The outer side of a barbell rest's vee is a lip that keeps the bar from rolling off. It rises outward at 30 degrees from the bottom of the vee, and below that point it is welded to the end of a solid block, a face 75 mm wide that runs 52 mm down in the same plane. A rubber pad 70 mm wide, 55 mm long and 10 mm thick, with a 2 mm steel liner, covers it from 6 mm above the vee and is held by two M10 x 10 screws 40 mm apart, 33.5 mm up the slope. Bars are 28 to 29 mm thick, and a badly placed one can rest its full 1.5 kN on the lip's outer end; 1,200 a year, indoor use.

A flat plate does it: S235, 75 x 116 x 10 mm, laser-cut with 4 mm corners.

It runs 61 mm up from the vee, which ends it flush with the pad. A seated bar then has to climb more than 20 mm to roll out. It runs 55 mm down, 3 mm past the block's end face, which leaves a ledge for the weld.

The worst load is the bar on the outer end. Square to the plate that is 1,500 x cos 30° = 1,300 N, and 61 mm from the vee it makes 79 N m. On a section of 75 x 10 mm that is 63 MPa, far under the 235 MPa yield.

Thickness also serves the screws. They reach 8 mm past the liner, so their tips stay 2 mm inside the plate and nothing sticks out behind. The two M10 threads are tapped right through.

CAD program (CadQuery, mm):

```python
"""Hook lip. The origin is at the bottom of the vee, in the face under the pad; -y runs up the slope."""

import cadquery as cq

HANGER_T = 10                                     # the plate's thickness
M10 = 10
HOOK_W = 75
LIP_L = 116
LIP_BEYOND = 61
PAD_R = 2
CRADLE_PAD_L = 55
PAD_GAP = 6
PAD_PITCH_X = 40
SIDES = (-1, 1)

CRADLE_SCREWS = [(i * PAD_PITCH_X / 2, 0) for i in SIDES]
PAD_AT = PAD_GAP + CRADLE_PAD_L / 2               # from the bottom of the vee
LIP_TAPS = [(x, -PAD_AT) for x, _ in CRADLE_SCREWS]

lip = (
    cq.Workplane("XY")
    .center(0, LIP_L / 2 - LIP_BEYOND)
    .rect(HOOK_W, LIP_L)
    .extrude(-HANGER_T)
    .edges("|Z")
    .fillet(2 * PAD_R)
    .faces(">Z")
    .workplane(origin=(0, 0, 0))
    .pushPoints(LIP_TAPS)
    .hole(M10)
)

result = lip
```
